Between an engine's crank and a fan belt runs a short shaft, at 2,333 rpm. Design it for 20 N m. Positions run from the front face of the belt pulley.

- Pulley: bore 20 mm, 0 to 45 mm, with a 6 × 6 × 32 key; held endwise by a washer and an M8 bolt. The belt pulls 500 N sideways at 10 mm.
- Self-aligning bearing: bore 25 mm, 69 to 103 mm, locked by a grub screw. It is slid along the shaft during assembly.
- Flexible coupling: bore 20 mm, from 306 mm, with the same key. The crank's nose begins at 355 mm and must not be touched.
- Air with road dust and damp.
- Yearly need: 1,500.

Two 20 mm bores with a 25 mm bearing between them suggest a plain bar turned down at both ends. The body is centreless ground to 24.98 mm, so the bearing slides to its place before the grub screw locks it. C45 is strong enough unhardened; zinc plating keeps off rust.

The weakest place is the inner end of the front keyseat. The belt's pull acts 28.5 mm from it: 14 N m, or 32 MPa in the 16.5 mm left there. Torsion adds 23 MPa.

The shoulders at 45 and 306 mm stop the pulley and the coupling. The shaft begins 1 mm inside the pulley's face, so the washer presses on the pulley. At the other end it stops at 350 mm, 5 mm short of the crank.

Both keyseats are 32 mm long and lie on the same side, so they are milled in one clamping. The front end is tapped M8.

CAD program (FreeCAD, mm):

```python
"""Drive shaft."""

import FreeCAD as App
import Part
from FreeCAD import Vector

KEYS = {20: (6, 6, 3.5, 2.8)}
DRIVE_HUB = (60, 45)
SHAFT_D, SHAFT_END_D, SHAFT_L, SHAFT_KEY_L = 25, 20, 350, 32
SHAFT_STEPS = [(SHAFT_END_D - 0.02, 1), (SHAFT_D - 0.02, DRIVE_HUB[1]), (SHAFT_END_D - 0.02, SHAFT_L + 1 - DRIVE_HUB[1]), (0, SHAFT_L)]
TAP_DRILL = {5: 4.2, 6: 5, 8: 6.8, 10: 8.5, 12: 10.2, 16: 14.5}


def turned(*points):
    """A solid of revolution from (radius, z) corners."""
    corners = [Vector(r, 0, z) for r, z in points]
    profile = Part.Face(Part.makePolygon(corners + corners[:1]))
    return profile.revolve(Vector(0, 0, 0), Vector(0, 0, 1), 360)


def shaft_outline(steps, lead=0.5):
    """(radius, z) corners of a stepped shaft, with a chamfer on each outer corner."""
    points, before = [], 0
    for d, z in steps:
        if d > before:
            points += [(before / 2, z), (d / 2 - lead, z), (d / 2, z + lead)]
        else:
            points += [(before / 2, z - lead), (before / 2 - lead, z), (d / 2, z)]
        before = d
    return points


def tapped_end(d):
    """A blind thread 2.5 d deep in a shaft's end, going up from the origin."""
    core = TAP_DRILL[d] / 2
    return turned((0, 0), (d / 2, 0), (d / 2, 2.5 * d), (core, 2.5 * d), (core, 3 * d), (0, 3 * d + 0.36 * core))


def keyseats(d, places, length):
    """Keyseats on the +y side of a shaft, centred at the given heights."""
    width, height, depth, _ = KEYS[d]
    r, y = width / 2, d / 2 - depth
    seats = []
    for z in places:
        low, high = z - length / 2, z + length / 2
        a, b = Vector(-r, y, low + r), Vector(r, y, low + r)
        c, e = Vector(r, y, high - r), Vector(-r, y, high - r)
        outline = Part.Wire([
            Part.Arc(a, Vector(0, y, low), b).toShape(),
            Part.LineSegment(b, c).toShape(),
            Part.Arc(c, Vector(0, y, high), e).toShape(),
            Part.LineSegment(e, a).toShape(),
        ])
        seats.append(Part.Face(outline).extrude(Vector(0, height, 0)))
    return seats


SHAFT_KEYS = (DRIVE_HUB[1] / 2, SHAFT_L + 1 - DRIVE_HUB[1] / 2)

result = turned(*shaft_outline(SHAFT_STEPS))
result = result.cut(tapped_end(8).translated(Vector(0, 0, SHAFT_STEPS[0][1])))
for seat in keyseats(SHAFT_END_D, SHAFT_KEYS, SHAFT_KEY_L):
    result = result.cut(seat)

Part.show(result)
```
